A six-wheeled robot carries its arm on a raised cover at the rear of its deck. Design that cover's roof and sides. Measure from the centreline, the cover's rear edge and the deck.

- Two pivot blocks sit on the roof, 140 mm above the deck. Each has two M6 screws, 149.3 mm from the centreline, at 11 and 39 mm. The arm's actuator can pull the blocks up with 3.5 kN in all.
- That actuator stands in a well under the roof, 76 mm wide inside. It needs an opening 60 mm wide from 130 to 302 mm.
- The rear panel is 356 mm wide, and flat plates close both ends.
- An eye bolt, M6, goes at 325 mm, 152 mm to the right. An M12 cable gland goes at 130 mm, 145 mm to the left.
- A hatch starts at 439 mm.
- It stands in rain. We need 25 a year.

The cover has to carry the arm's pull and keep rain out, so I want as few seams as possible. One sheet of 5052 aluminium, 4 mm thick, is laser-cut and folded twice into an upside-down channel: 356 mm wide, 140 high and 432 long, which stops 7 mm short of the hatch. Roof and sides have no joint, and the open ends suit flat plates that are welded in.

The block screws lie about 25 mm from the side walls' inner faces, so the pull soon reaches the walls. Sheet of 4 mm is too thin for a good M6 thread. The five M6 places therefore get 8.7 mm holes for pressed-in nuts, which also spare the fitter a spanner inside.

The actuator's opening is 70 mm wide and runs from 115 to 325 mm, with 10 mm corners. That is 5 mm more on each side than the actuator needs, while the roof still reaches 3 mm past the well's inner faces. The gland has a plain 12.3 mm hole.

The model, in build123d:

```python
"""Hood: x to the right of the centreline, y forward, z up. Its rear edge stands at y = 5 and the deck at z = 300."""

from build123d import *

CLINCH = {4: (5.4, 7.9, 2), 5: (6.4, 8.7, 2), 6: (8.7, 11, 4)}  # shank, body, height
WALL = 4
REAR_Y, DECK_Z = 5, 300
HOOD_X, HOOD_Y, HOOD_Z = 178, 437, 440
WELL_X = 38
WELL_SLOT = (120, 330)
HOOD_GLAND = (-145, 135)
GLAND_HOLE = 12.3
EYE_BOLTS = [(152, 330)]
SHOULDER = (30, 455)
BLOCK_X = 149.3
BLOCK_BOLT = 14


def both_sides(half):
    """A whole outline from its right half."""
    return [*half, *[(-p[0], *p[1:]) for p in reversed(half)]]


def across(y):
    """The upright plane at y; it faces the rear."""
    return Plane.XZ.offset(-y)


def outline(corners, plane=Plane.XY):
    """A polygon; a third number rounds that corner."""
    if sum(a[0] * b[1] - a[1] * b[0] for a, b in zip(corners, [*corners[1:], corners[0]])) < 0:
        corners = corners[::-1]
    with BuildSketch(plane) as sketch:
        Polygon(*[c[:2] for c in corners], align=None)
        for c in corners:
            if len(c) > 2 and c[2]:
                fillet(sketch.vertices().sort_by_distance((*c[:2], 0))[0], c[2])
    return sketch.sketch


def oblong(u0, u1, v0, v1, plane=Plane.XY, r=0):
    return outline([(u0, v0, r), (u1, v0, r), (u1, v1, r), (u0, v1, r)], plane)


def discs(centres, diameter, plane=Plane.XY):
    with BuildSketch(plane) as sketch:
        with Locations(*centres):
            Circle(diameter / 2)
    return sketch.sketch


def folded(path, thickness, plane):
    """The section of a sheet that lies to the left of path, bent at an inside radius of one thickness."""
    points = [Vector(*p) for p in path]
    ways = [(b - a).normalized() for a, b in zip(points, points[1:])]
    near, far = [], []
    for p, a, b in zip(points, [ways[0], *ways], [*ways, ways[-1]]):
        q = p + Vector(-(a + b).Y, (a + b).X) * (thickness / (1 + a.dot(b)))
        turn = round(a.cross(b).Z)
        near.append((p.X, p.Y, thickness * {0: 0, 1: 2, -1: 1}[turn]))
        far.append((q.X, q.Y, thickness * {0: 0, 1: 1, -1: 2}[turn]))
    return outline(near + far[::-1], plane)


def cut_through(sketch):
    extrude(sketch, 1500, both=True, mode=Mode.SUBTRACT)


def holes(centres, diameter, plane=Plane.XY, reach=1500):
    """Plain holes, as far as reach to both sides of the plane."""
    extrude(discs(centres, diameter, plane), reach, both=True, mode=Mode.SUBTRACT)


BLOCK_SCREWS = [(s * BLOCK_X, SHOULDER[0] + y) for s in (-1, 1) for y in (-BLOCK_BOLT, BLOCK_BOLT)]

with BuildPart() as hood:
    extrude(folded(both_sides([(HOOD_X, DECK_Z), (HOOD_X, HOOD_Z)]), WALL, across(HOOD_Y)), HOOD_Y - REAR_Y)
    cut_through(oblong(3 - WELL_X, WELL_X - 3, *WELL_SLOT, r=10))
    holes(BLOCK_SCREWS + EYE_BOLTS, CLINCH[6][0])
    holes([HOOD_GLAND], GLAND_HOLE)

result = hood.part
```
